Please design the last bone of a prosthetic digit, 100 a year. Datum: the end joint's axis, x toward the tip, z toward the palm side.

The segment before it ends in a barrel 10.8 mm wide and 3.2 mm in radius, which holds a 2.5 x 16 mm steel pin. Your part turns on that pin from 0 to 90 degrees. When straight, it meets shoulders at x 0.6, between z -3.4 and about -6. When closed, it meets a block at about x -1.3, up to z 5.4.

A link opens the joint. Its fork is 6.3 mm wide inside and its 2.5 mm pin stands at x 0, z -11.4.

A 0.6 mm tendon comes over the steel pin, 1.55 mm above the axis, and must end in your part. It pulls with up to 120 N. A soft rubber cap, reaching to about x 33, has to be pushed on from the front and glued. The fingertip may get wet.

The shape combines a hinge, a hook and a core for the cap, so I have it sintered in PA12, with both pin holes reamed to 2.6 mm to run. Tumbling smooths the hinge faces.

Two ears straddle the barrel with 0.25 mm of play a side. The root between them is hollow, and holds a 3 mm bar at x 5.2, z -1.5. The tendon is hitched round this bar in two turns, so nothing slides on the nylon. The bar spans only a 2.2 mm groove: 120 N over its two sections is about 8.5 MPa in shear. The hitch stays within reach with the cap on.

A fin on the back, shaped like a nail, carries the link's pin. It is 5.8 mm wide, which leaves 0.25 mm a side in the fork, and hollow fillets blend it into the tip's back.

Ahead of that the body narrows to a tapered nose, so the cap slides on and closes flush round the nail.

CAD program (FreeCAD, mm):

```python
"""Tip segment."""

import math

import FreeCAD as App
import Part
from FreeCAD import Vector

FIRST, MIDDLE = 40, 30                  # hinge to hinge
HALF, TOP = 8, 5.4                      # half width; palm face above the hinge line
FLOOR, TROUGH = 3.6, 4.9                # the hollow root: its limit toward the palm side, and its half width
EAR, BARREL, GAP = 3.2, 5.4, 0.25       # hinge radius; half width of the inner barrel; side play
SHOULDER = 0.6                          # the straight stops meet this far past a hinge
PIN_FREE = 2.6
LEAD_IN, SOFT, EAR_PROUD = 0.3, 0.4, 0.2       # and the round on a digit's edges, and how far the discs on its ears stand out
GROOVE = 2.2                            # the tendon's groove
ANCHOR, ANCHOR_D, ANCHOR_HALF = (5.2, -1.5), 3, 3.2       # the bar in the tip, on which nothing slides, and the block that holds it
PAD_TOP = 6.7
TIP_SIDE = [(0, 0), (SHOULDER, -2.5), (SHOULDER, -6), (3.2, -8), (32, -8), (32, TOP), (8, TOP), (5.7, 1.1), (2.8, 0.4)]
TIP_BACK, TIP_FALL, TIP_ROUND = -7.9, 0.065, 3      # the tip's rounded back falls to meet the cap
CAP_EDGE = [(10, 8.4), (6.4, 1.2), (15.5, -8.4)]
NOSE = [(4, 7.1, -6, 5, 2), (16, 6.8, -4.8, 5.2, 2), (28, 4.8, -1.2, 5, 2)]       # under the cap
FIN = [(0, -14.2), (9, -11.2), (17, -7.8), (25, -4.8), (25, -1), (3, -5), (2, -8.5)]
FIN_HALF, FIN_NOSE, FIN_END, FIN_CORNER, FIN_BLEND = 2.9, 2.3, 24.5, 1, 1.4
NAIL_GROOVE = [(-2, 1), (10.2, 0.55)]      # x, half width
PIN_C = (FIRST + MIDDLE, -11.4)         # the link's pin: x counts from the digit's first hinge, and only z is used here
EYE = 2.9


def outline(points, radius=0):
    """A polygon with rounded corners."""
    if not radius:
        return Part.Face(Part.makePolygon(points + points[:1]))
    corners = []
    for i, p in enumerate(points):
        a = (points[i - 1] - p).normalize()
        b = (points[(i + 1) % len(points)] - p).normalize()
        half_angle = a.getAngle(b) / 2
        inward = (a + b).normalize()
        reach = radius / math.tan(half_angle)
        middle = p + inward * (radius / math.sin(half_angle) - radius)
        corners.append((p + a * reach, middle, p + b * reach))
    edges = []
    for i, (start, middle, end) in enumerate(corners):
        edges.append(Part.Arc(start, middle, end).toShape())
        edges.append(Part.LineSegment(end, corners[(i + 1) % len(corners)][0]).toShape())
    return Part.Face(Part.Wire(edges))


def across(points, half, radius=0, eyes=()):
    """A side outline (x, z) made solid across the digit, and round eyes (x, z, radius) added to it."""
    solid = outline([Vector(x, -half, z) for x, z in points], radius).extrude(Vector(0, 2 * half, 0))
    for x, z, r in eyes:
        solid = solid.fuse(rod(x, z, 2 * r, -half, half)).removeSplitter()
    return solid


def upright(points, radius):
    """An outline (x, y) made solid along z."""
    return outline([Vector(x, y, -20) for x, y in points], radius).extrude(Vector(0, 0, 40))


def mirrored(half):
    """An outline that is symmetric about x, from its upper half."""
    return half + [(x, -y) for x, y in half[::-1]]


def rounded_section(x, half, low, high, radius):
    return outline([Vector(x, -half, low), Vector(x, half, low), Vector(x, half, high), Vector(x, -half, high)], radius)


def block(x0, x1, y0, y1, z0, z1):
    return Part.makeBox(x1 - x0, y1 - y0, z1 - z0, Vector(x0, y0, z0))


def rod(x, z, d, y0, y1):
    """A cylinder across the digit."""
    return Part.makeCylinder(d / 2, y1 - y0, Vector(x, y0, z), Vector(0, 1, 0))


def pin_hole(x, z, d, half):
    """A hole across the digit, with a lead-in at each face."""
    mouths = [Part.makeCone(d / 2, d / 2 + 2 * LEAD_IN, 2 * LEAD_IN, Vector(x, s * (half - LEAD_IN), z), Vector(0, s, 0)) for s in (1, -1)]
    return rod(x, z, d, -half - 1, half + 1).fuse(mouths)


def groove(x0, x1, low):
    return block(x0, x1, -GROOVE / 2, GROOVE / 2, low, PAD_TOP)


def ear_discs():
    return [Part.makeCone(EAR - 0.1, EAR - 0.1 - EAR_PROUD, EAR_PROUD, Vector(0, s * HALF, 0), Vector(0, s, 0)) for s in (1, -1)]


def nose():
    return Part.makeLoft([rounded_section(*row).OuterWire for row in NOSE], True, True)


def fin():
    """The nail: a fin on the back of the tip, whose eye takes the front link."""
    side = across(FIN, FIN_HALF, eyes=[(0, PIN_C[1], EYE)])
    return side.common(upright(mirrored([(-4, FIN_HALF), (15, FIN_HALF), (FIN_END, FIN_NOSE)]), FIN_CORNER))


def behind_cap():
    return across([(-20, 30), (CAP_EDGE[0][0], 30), *CAP_EDGE, (CAP_EDGE[-1][0], -30), (-20, -30)], 30)


def nail_blend():
    """The hollow fillet from each flank of the nail to the tip's back."""
    x = FIN[-2][0]
    wide, low = FIN_HALF + FIN_BLEND, TIP_BACK + (4 + x) * TIP_FALL
    bottom, top = low - FIN_BLEND, low + FIN_BLEND
    d = FIN_BLEND * math.sqrt(0.5)
    right = Part.Arc(Vector(x, FIN_HALF, bottom), Vector(x, wide - d, bottom + d), Vector(x, wide, low)).toShape()
    left = Part.Arc(Vector(x, -wide, low), Vector(x, d - wide, bottom + d), Vector(x, -FIN_HALF, bottom)).toShape()
    upper = Part.makePolygon([Vector(x, wide, low), Vector(x, wide, top), Vector(x, -wide, top), Vector(x, -wide, low)])
    base = Part.LineSegment(Vector(x, -FIN_HALF, bottom), Vector(x, FIN_HALF, bottom)).toShape()
    profile = Part.Face(Part.Wire([right, *upper.Edges, left, base]))
    return profile.extrude(Vector(1, 0, TIP_FALL) * 14)


nail_groove = across([(-2, -14.3), (10.5, -9.6), (10.5, -16), (-2, -16)], FIN_HALF)
nail_groove = nail_groove.common(upright(mirrored(NAIL_GROOVE), NAIL_GROOVE[1][1] - 0.05))

tip = rounded_section(-4, HALF, -12, TOP, 2.2).extrude(Vector(22, 0, 0))
tip = tip.common(rounded_section(-4, HALF, TIP_BACK, 12, TIP_ROUND).extrude(Vector(1, 0, TIP_FALL) * 23))
tip = tip.fuse(nail_blend()).removeSplitter()
tip = tip.common(behind_cap())
tip = tip.fuse(nose()).removeSplitter()
tip = tip.common(across(TIP_SIDE, HALF + 1, SOFT, [(0, 0, EAR)]))
tip = tip.fuse([fin(), *ear_discs()]).removeSplitter()
# hollow at its root, for the barrel, round a block that holds the tendon's bar
hollow, foot = ANCHOR[0] + ANCHOR_D / 2 + 2, ANCHOR[1] - ANCHOR_D / 2 - 1.4
tip = tip.cut(block(-4, hollow, -TROUGH, TROUGH, foot, FLOOR).cut(block(EAR + 0.5, hollow, -ANCHOR_HALF, ANCHOR_HALF, foot, FLOOR)))
tip = tip.cut(rod(0, 0, 2 * (EAR + GAP), -BARREL - GAP, BARREL + GAP))
tip = tip.cut(nail_groove)
# the tendon's spliced eye is hitched round the bar in two turns, where it is reached with the cap on
tip = tip.cut(groove(0, hollow, foot)).removeSplitter()
tip = tip.fuse(rod(*ANCHOR, ANCHOR_D, -GROOVE, GROOVE)).removeSplitter()
tip = tip.cut([pin_hole(0, 0, PIN_FREE, HALF + EAR_PROUD), pin_hole(0, PIN_C[1], PIN_FREE, FIN_HALF)])

result = tip
Part.show(result)
```
